Cover for the left drive wheel of an indoor robot. Datum: the floor under the robot's middle; x to the left, y rearward, z up.

The wheel is 200 across, with its axle at y = 188, z = 100. The tyre spans x = 222 to 272, and its end screw reaches x = 293. In front, the base cover ends at y = -78 with its top at z = 172. Above, the hood's lower edge runs at z = 178 as far as y = -1, then rises to z = 231 at y = 52 and stays there.

A bracket under the hood takes two M5 screws at x = 223, y = 85 and 195; its face is at z = 227.3 there, and rises 3 degrees toward the middle. A peg, glued inside the outer skin at y = 42, z = 86 to 126, steadies the lower edge.

Stay within x = 336, and ahead of y = 305, where the tow arm swings. Keep 50 mm off the floor. Only knocks and cleaning. 200 a year.

A shallow shell of this size, 200 times a year, suits vacuum forming: ABS sheet over one tool, then trimmed. Over a tool about 100 deep the sheet stretches to nearly twice its area, so it starts 6 mm thick, to leave about 3 mm on average, as drawn. It is open toward the robot, the floor and the front, so it pulls off sideways, and its top and rear have 3 degrees of draft. That draft also makes the top follow the bracket.

The outer skin stands at x = 305, which leaves 9 mm over the end screw. The top is 173 high in front, about level with the base cover. Between y = 2 and 55 it steps up to 226, over the wheel and just under the hood's edge. The lower edge is at 52.

The rear wall is the tight spot, with just under 3 mm behind the tyre.

The two screw holes are 6.6 for M5, because formed walls scatter. Outer edges are rounded to 6, and the skin stays flat where the peg is glued.

CAD program (FreeCAD, mm):

```python
"""Left pod."""

import math
import FreeCAD as App
import Part
from FreeCAD import Vector

CLEAR = {3: 3.4, 4: 4.5, 5: 5.5, 6: 6.6, 8: 9, 10: 11}  # clearance holes


def sin(a):
    return math.sin(math.radians(a))


def cos(a):
    return math.cos(math.radians(a))


def tan(a):
    return math.tan(math.radians(a))


def outline(x, corners):
    """A closed wire at x through corners (y, z, radius)."""
    points = [Vector(x, c[0], c[1]) for c in corners]
    ends, arcs = [], []
    for k, p in enumerate(points):
        r = corners[k][2]
        if not r:
            ends.append((p, p))
            arcs.append(None)
            continue
        a = (p - points[k - 1]).normalize()
        b = (points[(k + 1) % len(points)] - p).normalize()
        half = a.getAngle(b) / 2
        start = p - a * (r * math.tan(half))
        end = p + b * (r * math.tan(half))
        middle = p + (b - a).normalize() * (r / math.cos(half) - r)
        ends.append((start, end))
        arcs.append(Part.Arc(start, middle, end).toShape())
    edges = []
    for k, arc in enumerate(arcs):
        if arc:
            edges.append(arc)
        edges.append(Part.LineSegment(ends[k][1], ends[(k + 1) % len(ends)][0]).toShape())
    return Part.Wire(edges)


def inset(corners, depths):
    """Anticlockwise corners with every side moved inward by its depth (one for the side after each corner); the radii follow."""
    moved = []
    for k, corner in enumerate(corners):
        p = Vector(*corner[:2])
        a = (p - Vector(*corners[k - 1][:2])).normalize()
        b = (Vector(*corners[(k + 1) % len(corners)][:2]) - p).normalize()
        turn = a.cross(b).z
        q = p + (b * depths[k - 1] - a * depths[k]) * (1 / turn)
        radius = corner[2] - math.copysign(1, turn) * (depths[k - 1] + depths[k]) / 2 if len(corner) > 2 else 0
        moved.append((q.x, q.y, radius))
    return moved


WALL = 3  # formed covers
POD_X, POD_INNER_X, POD_Z, POD_TOP, POD_LEDGE = 305, 210, 52, 226, 173
POD_FRONT_Y, POD_STEP_Y, POD_KNEE_Y, POD_END_Y, POD_EDGE, POD_DRAFT = -73, 2, 55, 290, 6, 3
POD_SCREW_X, POD_SCREW_Y = 223, (85, 195)  # under the hood
POD_LINE = [(POD_FRONT_Y - 20, POD_Z - 20), (POD_END_Y + 3, POD_Z - 20), (POD_END_Y, POD_TOP, 8), (POD_KNEE_Y, POD_TOP, 8), (POD_STEP_Y, POD_LEDGE, 8), (POD_FRONT_Y - 20, POD_LEDGE)]


def pod_form(depth=0):
    """The left wheel pod as a solid, drawn on past its lower, front and inner edges."""
    sections = []
    for x in (POD_INNER_X - 10, POD_X - depth):
        lean = depth - (POD_X - x) * tan(POD_DRAFT)
        sections.append(outline(x, inset(POD_LINE, [0, lean, lean, lean, lean, 0])))
    form = Part.makeLoft(sections, True, True)
    rim = [
        e for e in form.Edges
        if e.CenterOfMass.x > POD_X - depth - 0.01 and e.CenterOfMass.z > POD_Z and e.CenterOfMass.y > POD_FRONT_Y
    ]
    return form.makeFillet(POD_EDGE - depth, rim)


def pod_screws(side):
    """The point and axis of each screw."""
    top = POD_TOP + (POD_X - POD_SCREW_X) * tan(POD_DRAFT)
    return [(Vector(side * POD_SCREW_X, y, top), Vector(side * sin(POD_DRAFT), 0, cos(POD_DRAFT))) for y in POD_SCREW_Y]


def make_left_pod():
    pod = pod_form().cut(pod_form(WALL))
    pod = pod.common(Part.makeBox(200, 500, 300, Vector(POD_INNER_X, POD_FRONT_Y, POD_Z)))
    for point, axis in pod_screws(1):
        pod = pod.cut(Part.makeCylinder(CLEAR[6] / 2, 4 * WALL, point - axis * (2 * WALL), axis))
    return pod


result = make_left_pod()
Part.show(result)
```
